The tilting head of a robot wrist has a gear chamber that is open at the back. This part shuts it, keeping lubricant in and grit out.

- Datum: the tilt axis. The flat mounting face lies 30 mm behind it, 68 mm wide along the axis. It is about 51 mm high at its sides and 59 mm in the middle.
- The chamber's mouth is 47 mm wide and 42 mm high, centred on the face.
- Four M4 threads at ±29 mm across and ±15 mm up.
- The head swings ±120° inside a fork. Everything, screws included, must stay within 44 mm of the tilt axis.
- No pressure. Spatter and dust outside.
- 120 a year.

With the face already 30 mm from the axis, thickness costs swing room. A 2 mm sheet, 52 mm high, puts its outer edges √(32² + 26²) = 41 mm from the axis, so 3 mm remain to the fork. The button heads of the M4 screws lie further in.

The outline is 68 × 52 mm and follows the mounting face, with 5 mm corner radii where the face narrows. It overlaps the mouth by 10.5 mm at each side, where the screws are, and by 5 mm above and below. That is enough for flange sealant.

The holes are 4.5 mm for M4. DC01 sheet withstands spatter and is cut in one pass by laser, with no bending.

The model, in build123d:

```python
"""Tilt cover. Its inner face lies on z = 0, centred 30 mm behind the tilt axis; x runs along that axis, and z away from it."""

from build123d import *

def four(u, v, centre=(0, 0)):
    return [(centre[0] + a * u, centre[1] + b * v) for a, b in ((1, 1), (-1, 1), (-1, -1), (1, -1))]


CLEARANCE = {3: 3.4, 4: 4.5, 5: 5.5, 6: 6.6, 8: 9, 10: 11, 12: 13.5, 16: 18, 20: 22}
TILT_SIDE = 34
TILT_COVER_SCREWS = four(29, 15)


def holes(d, points):
    with Locations(*points):
        Circle(d / 2, mode=Mode.SUBTRACT)


with BuildPart() as cover:
    with BuildSketch():
        RectangleRounded(2 * TILT_SIDE, 52, 5)
        holes(CLEARANCE[4], TILT_COVER_SCREWS)
    extrude(amount=2)

result = cover.part
```
